- Leading wiper of a floor squeegee. It lets water in to a suction channel, and a second wiper behind closes the channel.
- Datum: floor level, at the middle of the width.
- Clamped to the front face of a bar 514 mm long, which stands from 20 to 36 mm above the floor. Another part slides over the bar's top.
- Five M4 screws, 28 mm up, 120 mm apart, the middle one at the datum, with a clamp strip 14 mm high.
- Ahead of it, water is laid down at twelve points 42 mm apart, centred on the datum.
- The channel empties through one opening of about 320 mm².
- The two wipers share 40 N on the floor.
- Detergent, traces of oil, grit.
- A wearing part: 2,000 a year for new machines.

Water has to pass this blade and air has to follow it fast enough to carry it off. Twelve notches, 6 mm wide and 5 mm high, line up with the twelve wetting points. Together they open about 340 mm², close to the outlet's 320 mm², so neither chokes the other.

Nitrile rubber withstands the oil and detergent. At 3 mm thick the blade hangs 20 mm free below the bar, so it can fold back over a joint. The notches' upper corners have a 2 mm radius, because a sharp corner would start a tear.

The outline is flat, so it is die-cut from sheet, holes and notches together. It is 35 mm high and ends 1 mm below the top of the bar, clear of the part that slides there. Left and right halves match, so a worn blade can be turned back to front to use its second edge.

The part in build123d (millimetres):

```python
"""Front blade, drawn lying flat: y is the height above the floor, and z = 0 lies against the bar."""

from build123d import *

def outline(corners, radii=0, mode=Mode.ADD):
    """A polygon in the current sketch; radii is one radius for all corners, or {corner: radius}."""
    face = Face(Wire.make_polygon(corners))
    for k, r in (radii if isinstance(radii, dict) else dict.fromkeys(range(len(corners)), radii)).items():
        if r:
            face = face.fillet_2d(r, [min(face.vertices(), key=lambda v: (Vector(v) - Vector(corners[k])).length)])
    add(face if face.normal_at().Z > 0 else -face, mode=mode)


def holes(d, places, mode=Mode.ADD):
    with Locations(*places):
        Circle(d / 2, mode=mode)


CUT = Mode.SUBTRACT
CLEAR = {3: 3.4, 4: 4.5, 5: 5.5, 6: 6.6, 8: 9}  # clearance holes
TOOL_TOP = 36


def span(x, y, r=0, mode=Mode.ADD):
    """A rectangle in the current sketch between the given pairs of coordinates."""
    outline([(x[0], y[0]), (x[1], y[0]), (x[1], y[1]), (x[0], y[1])], r, mode)


DRIP_JETS = 12
DRIP_PITCH = 42


def drip_jets():
    return [(k - (DRIP_JETS - 1) / 2) * DRIP_PITCH for k in range(DRIP_JETS)]


BAR_HALF = 257
BAR_H = 16
BLADE_T = 3
BLADE_SCREWS, BLADE_SCREW_Z = range(-240, 241, 120), TOOL_TOP - BAR_H / 2
notched = True

with BuildPart() as rubber:
    with BuildSketch():
        span((-BAR_HALF, BAR_HALF), (0, TOOL_TOP - 1))
        holes(CLEAR[4], [(x, BLADE_SCREW_Z) for x in BLADE_SCREWS], CUT)
        for x in drip_jets() if notched else ():  # the water comes in here
            span((x - 3, x + 3), (-1, 5), {2: 2, 3: 2}, CUT)
    extrude(amount=BLADE_T)

result = rubber.part
```
